- The plain half of the skin on a hinged control surface of an unmanned aircraft. The same surface serves wings and tail.
- Datum: the hinge axis.
- It meets the opposite half in the plane through hinge and trailing edge, and is bonded to it and to three ribs.
- Bearing flanges leave 688.6 mm along the hinge.
- The fixed panel's skins end 19 mm ahead of the axis, and the panel is 31 to 38 mm thick at the axis. Its trailing edge lies 125 mm behind the axis.
- Motion: up to 25° up and 20° down, without opening a gap at the front.
- Air load: about 60 N over the surface. Sun and rain.
- 160 a year.

A gap that stays constant through the travel needs a round nose centred on the hinge. I give it a 16 mm radius, which comes close to the panel's thickness. Seen from above, it leaves 3 mm to the fixed skins. Their edges lie higher and lower than the axis, though, so the slot itself is 8 to 13 mm wide, and stays so at every angle. From the nose a flat runs straight back to the trailing edge.

The half is only 16 mm deep and has no undercut, so it vacuum-forms easily. ASA stands up to sun. One tool makes all 160 a year, because wing and tail share the section. The wall is 1.5 mm, enough for a light air load carried by ribs.

It is trimmed to 686 mm, leaving 1.3 mm at each end. The sun calls for that much: from 20 to 60 °C the ASA grows by 686 x 0.000095 x 40 = 2.6 mm, but the aluminium spar that spaces the bearings by only 0.6 mm, so the surface takes up 2.0 mm of its 2.6 mm of play. At 688 mm it would have only 0.6 mm of play, outgrow that by 1.4 mm and jam. I ask the designers of the opposite half and the end ribs to follow: that half must be 686 mm long too, and the ribs' outer faces must lie 343 mm from the middle, flush with the skins. At the rear the half is cut off 125 mm behind the hinge. There the last 5 mm is a solid land, thinning to 0.8 mm, that glues flat to the other half and avoids a feather edge. Forming leaves the full 1.5 mm there, so the land's inner face is sanded flat on the joint plane.

The part in build123d (millimetres):

```python
"""Flap skin."""

import math
from build123d import *

BOND = 0.09  # half a glue line
BLUNT = 5
FLAP = 686  # leaves 1.3 mm at each end, for growth in the sun
FLAP_CHORD = 130
FLAP_R = 16
FLAP_SKIN = 1.5
LENGTHWISE = Location(Plane.YZ)
PITCHES = {3: 0.5, 4: 0.7, 5: 0.8, 6: 1, 8: 1.25, 10: 1.5}


def block(x0, x1, y0, y1, z0, z1):
    return Solid.make_box(abs(x1 - x0), y1 - y0, z1 - z0, Plane((min(x0, x1), y0, z0)))


def toward(at, along):
    return Location(Plane(at, z_dir=along))


def window(x0, x1, y0, y1, radius):
    """A flat rectangle with round corners."""
    face = Face.make_rect(abs(x1 - x0), y1 - y0, Plane(((x0 + x1) / 2, (y0 + y1) / 2, 0)))
    return face.fillet_2d(radius, face.vertices()) if radius else face


def prism(face):
    return Solid.extrude(face.moved(Pos(0, 0, -20)), (0, 0, 600))


def bit(h):
    """The room of a plain, countersunk or tapped hole; a tap's core hole goes three pitches deeper."""
    d = h["d"]
    steps = [(h["sink"] / 2 + 2, -2), (d / 2, (h["sink"] - d) / 2)] if h["sink"] else [(d / 2, -4)]
    steps += [(d / 2, h["depth"])] + [((d - PITCHES[d]) / 2, h["depth"] + more) for more in ((0, 3 * PITCHES[d]) if h["tap"] else ())]
    outline = Wire.make_polygon([(r, 0, z) for r, z in [(0, steps[0][1]), *steps, (0, steps[-1][1])]])
    return Solid.revolve(Face(outline), 360, Axis.Z).moved(toward(h["at"], h["along"]) * Rot(0, 0, 37))


def skin(sheet, trim, cuts=(), holes=()):
    """A formed wall, trimmed to a box, routed and drilled."""
    with BuildPart() as wall:
        add(sheet, clean=False)
        add(trim, clean=False, mode=Mode.INTERSECT)
        for cutter in [*map(prism, cuts), *map(bit, holes)]:
            add(cutter.transform_geometry(Matrix()), clean=False, mode=Mode.SUBTRACT)  # as splines
    return wall.part


def flap_outline(inset):
    """A round nose about the hinge and two flats to the trailing edge, in (y, z)."""
    lean = math.asin((FLAP_R - 0.3) / FLAP_CHORD)
    radius = FLAP_R - inset
    touch = (radius * math.sin(lean), radius * math.cos(lean), 0)
    tip = (radius / math.sin(lean), 0, 0)
    under = (touch[0], -touch[1], 0)
    return Face(Wire([Edge.make_three_point_arc(touch, (-radius, 0, 0), under), Edge.make_line(under, tip), Edge.make_line(tip, touch)]))


HORN_SLOT = (-3.4, 3.4, -12, 12, 2.5)
slotted = False

wall = (flap_outline(0) - flap_outline(FLAP_SKIN)).face()

result = skin(Solid.extrude(wall.moved(Pos(-FLAP, 0, 0) * LENGTHWISE), (2 * FLAP, 0, 0)), block(-FLAP / 2, FLAP / 2, -30, FLAP_CHORD - BLUNT, BOND, 50), [window(*HORN_SLOT)] * slotted)
```
